- Fills the gap between two neighbouring battery cells in a clamped row of eight, and evens out their thickness.
- The flat cell faces are 417 mm long and 150 mm high, with vertical edges rounded to 3 mm. Clamped, they stand 2 mm apart.
- Each gap takes two pads, one above the other. Their centre lines run lengthwise, 35 mm above and below the middle of the face.
- Cells are added to the row one at a time, and a pad must not slip meanwhile.
- Aged cells swell and may press with 0.3 MPa over the whole face, which is 0.3 x 417 x 150 = 18.8 kN.
- Closed cabinet in a room of 0 to 40 °C; the cells warm by about 10 K more. The material must be flame-retardant.
- 280,000 a year.

Cells differ slightly in thickness, so the filler has to be soft. I use flame-retardant foam, 3 mm thick when free. Clamping squeezes it by a third to the 2 mm gap, so it still presses where a cell is a little thin.

Each pad is a plain strip, 400 x 50 mm with 3 mm corners, cut from sheet on a steel-rule die. At 280,000 a year a flat shape with one cut is the right kind of part.

The length keeps it on the flat of the face. Between the rounded edges 411 mm are flat, so 5.5 mm remain at each end for scatter in placing. Above and below the pair, 15 mm of the face stay free, and 20 mm between them.

If all the swelling force went through the two strips, they would see 18,800 / (2 x 400 x 50) = 0.47 MPa. A soft foam gives further under that, so the gap closes below 2 mm as the cells age. "Flame-retardant foam" is therefore not enough for an order: the drawing must name a grade whose compression curve shows that it yields to 2 mm in clamping and is not yet crushed solid at 0.47 MPa and 50 °C.

Both faces are adhesive, so a pad stays in place until the next cell is pushed against it.

The model, in CadQuery:

```python
"""Cell pad."""

import cadquery as cq

PAD_FREE = 3
PAD_L = 400
PAD_W = 50
CUT_R = 3

length = PAD_L
width = PAD_W
t = PAD_FREE
r = CUT_R

result = (
    cq.Workplane("XY")
    .box(length, width, t, centered=(True, True, False))
    .edges("|Z")
    .fillet(r)
)
```
